This piece sits between a servo motor's shaft and its magnets, and carries both the torque and the magnetic flux. The shaft offers a ground seat of 18.022 mm, 47.5 mm long, with a collar at one end to stop against. Ten magnet segments, 46.7 mm long, go round the outside as a ring with an inner diameter of 24.54 mm, and their adhesive wants a film of 0.08 mm. In the air gap, at 15 mm radius, the magnets give about 0.9 T. Peak torque is 3.8 N m in either direction, at up to 3000 rpm, and the rotor gets hot. We build 5,000 motors a year.

A plain steel ring does both jobs. The 0.08 mm film sets the outside at 24.38 mm, and the wall to the 18 mm bore is 3.2 mm. It carries half a pole's flux, from 4.7 mm of the gap's circumference at 0.9 T, at about 1.3 T, below saturation.

The ground bore is 0.022 mm smaller than the shaft's seat. That gives about 58 MPa of pressure over the length, enough for more than 100 N m by friction, so 3.8 N m needs no key.

Free-cutting steel 11SMnPb30 is magnetic and quick to turn. The core is turned, bored and parted off from bar, then faced to 47.5 mm. Chamfers of 0.4 mm at both ends lead it onto the shaft and leave a 46.7 mm cylinder, just the magnets' length.

The part in build123d (millimetres):

```python
"""Rotor core."""

from build123d import *

LEAD_IN = 0.4
SHIELD_END = 19.5
STACK_END = 75
LAMINATION = 0.5
RING_COUNT = 8
CORE_START, CORE_END = SHIELD_END + RING_COUNT * LAMINATION, STACK_END - RING_COUNT * LAMINATION
CORE_L = CORE_END - CORE_START
ROTOR_D = 30
BAND_T = 0.15
MAGNET_T = 2.5
GLUE = 0.08
MAGNET_OD = ROTOR_D - 2 * (BAND_T + GLUE)
CORE_D = MAGNET_OD - 2 * (MAGNET_T + GLUE)
CORE_SEAT_D = 18


def outline(points, plane=Plane.XY):
    """A sketch through (x, y) or (x, y, corner radius)."""
    with BuildSketch(plane) as sketch:
        with BuildLine():
            FilletPolyline(*[p[:2] for p in points], radius=[p[2] if len(p) > 2 else 0 for p in points], close=True)
        make_face()
    return sketch.sketch


def half_section(points):
    """(diameter, z) corners of a round piece, to be revolved about Z."""
    return outline([(d / 2, *rest) for d, *rest in points], Plane.XZ)


def ring_section(inner, outer, z0, z1, edge=0.0):
    if not edge:
        return half_section([(inner, z0), (outer, z0), (outer, z1), (inner, z1)])
    return half_section([(inner + 2 * edge, z0), (outer - 2 * edge, z0), (outer, z0 + edge), (outer, z1 - edge),
                         (outer - 2 * edge, z1), (inner + 2 * edge, z1), (inner, z1 - edge), (inner, z0 + edge)])


inner = CORE_SEAT_D
outer = CORE_D
height = CORE_L
edge = LEAD_IN

with BuildPart() as part:
    revolve(ring_section(inner, outer, 0, height, edge), Axis.Z)

result = part.part
```
